A drone's motor controller hangs in the open bottom of a round pod and has to lose its heat to the air there. It needs a carrier that also draws heat from its underside. Origin on the pod's axis, x along the arm.

- Pod opening: about 92 mm across.
- Four spacers from above, M3, at (±15, ±31.5).
- Controller: 62 x 35 mm, 70 g, centred at x = 11, lying on top; M3 screws from below at (36, 13) and (-14, -13).
- Air and water must get through beside the controller.
- Comes off from below for service.
- Current through the controller: 29 A at peak.

Needed: 1,200 a year, six to an aircraft, at the least mass.

Heat and mass both point to thin aluminium sheet with the controller's whole underside lying on it. The disc is 91 mm across, which nearly fills the opening and gives the most surface to the outside air, yet still drops out for service. At 0.8 mm it weighs about 13 g and easily carries a 70 g controller on four spacers.

The controller covers y = ±17.5. Beyond it, on each side, lie three slots of 20 x 3 mm, at 24, 31 and 38 mm from the centre line. Air and water pass there without taking metal from under the hot part. The slots end 10 mm from the middle, so the spacer screws at x = ±15 keep sound metal round them.

The part is flat, so the laser cuts disc, slots and six 3.4 mm holes in one go from 5052-H32 sheet.

The part in FreeCAD (millimetres):

```python
"""Heat spreader."""

import FreeCAD as App
import Part
from FreeCAD import Vector

CLEAR = {2.5: 2.9, 3: 3.4, 4: 4.5}
ESC_X = 11
ESC_SCREW_AT = (25, 13)
POD_SPACER_AT = (15, 31.5)
SPREADER_D = 91
SPREADER_T = 0.8
SPREADER_SLOT = (20, 3)
SPREADER_SLOT_ROWS = (24, 31, 38)


def four(x, y):
    return [(x, y), (x, -y), (-x, -y), (-x, y)]


def slot(y):
    length, width = SPREADER_SLOT
    r = width / 2
    x = length / 2 - r
    wire = Part.Wire([
        Part.LineSegment(Vector(-x, y - r, 0), Vector(x, y - r, 0)).toShape(),
        Part.Arc(Vector(x, y - r, 0), Vector(x + r, y, 0), Vector(x, y + r, 0)).toShape(),
        Part.LineSegment(Vector(x, y + r, 0), Vector(-x, y + r, 0)).toShape(),
        Part.Arc(Vector(-x, y + r, 0), Vector(-x - r, y, 0), Vector(-x, y - r, 0)).toShape(),
    ])
    return Part.Face(wire).extrude(Vector(0, 0, SPREADER_T))


SPREADER_HOLES = four(*POD_SPACER_AT)
ESC_HOLES = four(*ESC_SCREW_AT)[::2]

spreader = Part.makeCylinder(SPREADER_D / 2, SPREADER_T)
slots = [slot(side * y) for y in SPREADER_SLOT_ROWS for side in (1, -1)]
holes = [
    Part.makeCylinder(CLEAR[3] / 2, SPREADER_T + 2, Vector(x, y, -1))
    for x, y in SPREADER_HOLES + [(ESC_X + x, y) for x, y in ESC_HOLES]
]

result = spreader.cut(slots + holes)
Part.show(result)
```
